In a small motor fed from a 600 V link, something must keep the copper wire off the iron inside each stator slot.

- The slot has flat ends, 17.1 and 22.1 mm from the motor's axis. It is 7.1 mm wide at the inner end and 10.8 mm at the outer, with 0.6 mm corners.
- A 1.6 mm mouth in the middle of the inner side must stay open for the winding needle. A separate wedge, 5.4 mm wide, closes it afterwards from inside.
- The iron is 49.5 mm long. A 3 mm plastic end piece with the same slot sits on each end.
- Every 0.1 mm of thickness costs copper room.
- The wire reaches 140 °C at standstill; resin later fills the slot.
- Low price matters. 180,000 a year.

The liner is one piece of aramid-PET-aramid laminate, 0.2 mm thick in all. It is cut by knife, since a laser would char the aramid, and folded hot over a form of the slot, so it keeps its shape while the needle works. Laminate this thin takes little copper room.

It follows the slot with 0.03 mm of play. Both ends turn in under the tooth tips as lips and stop at the mouth, 1.6 mm apart. The needle passes between them, and the wedge can lap both, so no straight path to iron is left.

Its length is 49.5 + 2 × 3 = 55.5 mm. It runs through both end pieces, so the joint between iron and plastic is covered.

The laminate is chosen for heat, not for price. Plain PET film is cheaper, but it is usually rated for about 130 °C and the wire reaches 140, so it would miss the need by about 10 °C, and the liner is what keeps the wire off the iron. The resin holds it in place but does not make it stand more heat. The laminate is of class 155 (155 °C), 15 °C above the wire; ageing tests must still show whether it lasts in the resin.

A wedge of plain PET would miss by the same 10 °C, so the wedge's designer is asked for this laminate too, 0.25 mm thick.

The part in CadQuery (millimetres):

```python
"""Slot liner."""

import math
import cadquery as cq

STACK_Z = 26.5
REAR_Z = 80
END_T = 2
SLOTS = 9
TOOTH_W, SLOT_MOUTH = 5, 1.6  # the mouth passes the winding needle; its width and depth set the inductance
SLOT_TOP, SLOT_FLOOR, SLOT_R = 17.1, 22.1, 0.6
LINER_T, LINER_PLAY = 0.2, 0.03  # aramid-PET-aramid laminate of class 155, thickness in all
INSULATOR_T = 3
IRON_L = REAR_Z - STACK_Z - 2 * END_T
LINER_L = IRON_L + 2 * INSULATOR_T
HALF_SLOT = 180 / SLOTS


def slope(height, angle):
    return height * math.tan(math.radians(angle))


def slot_half_width(x):
    return slope(x, HALF_SLOT) - TOOTH_W / 2 / math.cos(math.radians(HALF_SLOT))


def liner_corners():
    """Outside of a slot liner: (x, half width) at the slot's floor and under the tooth tips."""
    inset = LINER_PLAY / math.cos(math.radians(HALF_SLOT))
    return [(x, slot_half_width(x) - inset) for x in (SLOT_FLOOR - LINER_PLAY, SLOT_TOP + LINER_PLAY)]


(floor, wide), (top, narrow) = liner_corners()
liner = (
    cq.Workplane("XY")
    .polyline([(top, -narrow), (floor, -wide), (floor, wide), (top, narrow)])
    .close()
    .extrude(LINER_L)
    .edges("|Z")
    .fillet(SLOT_R)
    .faces("|Z")
    .shell(-LINER_T)
)
mouth = cq.Workplane("XY").center(top, 0).rect(1, SLOT_MOUTH).extrude(LINER_L)

result = liner.cut(mouth)
```
